People open and shut a vacuum valve with this handle, five turns each way, often in gloves. It must stand 4 N·m and the heat of a valve baked to 150 °C. It grips a brass core on its axis: from the underside up, Ø17.5 for 12 mm and knurled, then Ø10 for 8 mm, then a Ø13 head 3 mm long. Two M5 set screws, 90° apart, are reached from the side 7 mm above the underside. At its lowest the underside is 8.8 mm above a Ø62 cover. The handle may be 55 mm tall at most and reach 35 mm from the axis. At 3,000 a year, tooling is acceptable.

Heat rules out most common plastics. Phenolic keeps its shape at 150 °C and conducts heat poorly, so I mould the knob in it, directly round the brass core. The knurl takes the torque and the core's head stops it pulling out.

The rim is Ø59 with eight flutes 2.5 mm deep. At that radius 4 N·m needs 136 N round the edge, and the flutes stop a glove from slipping. The rim begins 19 mm above the underside, which leaves about 28 mm for fingers over the cover. The whole knob is 36 mm tall.

A Ø31 hub surrounds the core with 6.75 mm of phenolic. Between hub and rim the underside is cored 9 mm deep, so that the section there is thinner and cures more evenly. Outer walls have 1° of draft and the edges are rounded.

Two 5.3 mm holes are drilled across the hub after moulding and let the set screws through.

The part in build123d (millimetres):

```python
"""Knob."""

from math import radians, tan
from build123d import *

BEVEL = 1
KNOB_H = 36
KNOB_D = 59
KNOB_HUB_D, RIM_Z, DOME_RISE = 31, 19, 5.5
UNDERSIDE_D, UNDERSIDE, UNDERSIDE_DRAFT = 47, 9, 10
FLUTES, FLUTE_R, FLUTE_DEPTH = 8, 8, 2.5
LOBE_R, RIM_R, CROWN_R, DRAFT = 2.5, 1.8, 0.8, 1
FLUTE_ANGLE = 180 / FLUTES
SET_HOLE, SET_Z, SET_ANGLES = 5.3, 7, (FLUTE_ANGLE, FLUTE_ANGLE + 90)
INSERT_D = 17.5
INSERT_L = 23
ANCHOR_D, ANCHOR_Z, ANCHOR_W, ANCHOR_HEAD_D = 10, 12, 8, 13


def rings(part, *places):
    """The circular edges round the axis at each (diameter, height)."""
    return [e for e in part.edges().filter_by(GeomType.CIRCLE) for d, z in places
            if abs(2 * e.radius - d) < 0.01 and (e.arc_center - Vector(0, 0, z)).length < 0.01]


def disc(d, z0, z1):
    """A cylinder on the axis, between two heights."""
    with BuildPart() as boss:
        with BuildSketch(Plane.XY.offset(z0)):
            Circle(d / 2)
        extrude(amount=z1 - z0)
    return boss.part


def set_planes(r, z):
    """A plane across each set screw of the knob, r from the axis and facing outward."""
    return [Plane(Rot(Z=angle) * Pos(r, 0, z) * Plane.YZ.location) for angle in SET_ANGLES]


def insert_outside():
    """The outside of the knob's insert: a knurled boss for the set screws, and a head that anchors it."""
    with BuildPart() as plug:
        add(disc(INSERT_D, 0, ANCHOR_Z))
        add(disc(ANCHOR_D, 0, INSERT_L))
        add(disc(ANCHOR_HEAD_D, ANCHOR_Z + ANCHOR_W, INSERT_L))
        chamfer(rings(plug, (ANCHOR_HEAD_D, INSERT_L)), BEVEL)
    return plug.part


def knob_moulding():
    """The knob's outer form, without the insert's room and the cross holes."""
    dome_r = ((KNOB_D / 2) ** 2 + DOME_RISE ** 2) / (2 * DOME_RISE)
    roof = RIM_Z + UNDERSIDE
    with BuildPart() as knob:
        with BuildSketch(Plane.XY.offset(RIM_Z)) as rim:
            Circle(KNOB_D / 2)
            with PolarLocations(KNOB_D / 2 - FLUTE_DEPTH + FLUTE_R, FLUTES, FLUTE_ANGLE):
                Circle(FLUTE_R, mode=Mode.SUBTRACT)
            fillet(rim.vertices(), LOBE_R)
        extrude(amount=KNOB_H)
        draft(knob.faces().filter_by(GeomType.CYLINDER), Plane.XY.offset(RIM_Z + RIM_R), DRAFT)
        with Locations((0, 0, KNOB_H - dome_r)):
            Sphere(dome_r, rotation=(0, 90, 0), mode=Mode.INTERSECT)
        fillet(knob.faces().filter_by(GeomType.SPHERE).edges(), CROWN_R)
        fillet(knob.faces().sort_by(Axis.Z)[0].edges(), RIM_R)
        with BuildSketch(Plane.XY.offset(RIM_Z)):
            Circle(UNDERSIDE_D / 2)
        extrude(amount=UNDERSIDE, taper=UNDERSIDE_DRAFT, mode=Mode.SUBTRACT)
        Cone(KNOB_HUB_D / 2, KNOB_HUB_D / 2 + roof * tan(radians(DRAFT)), roof, align=(Align.CENTER, Align.CENTER, Align.MIN))
        fillet(knob.edges().filter_by_position(Axis.Z, roof - 0.01, roof + 0.01).filter_by(GeomType.CIRCLE)
               + rings(knob, (KNOB_HUB_D, 0)), RIM_R)
    return knob.part


with BuildPart() as knob:
    add(knob_moulding())
    add(insert_outside(), mode=Mode.SUBTRACT)
    with BuildSketch(*set_planes(0, SET_Z)):
        Circle(SET_HOLE / 2)  # lets the set screws through to the insert
    extrude(amount=KNOB_HUB_D, mode=Mode.SUBTRACT)

result = knob.part
```
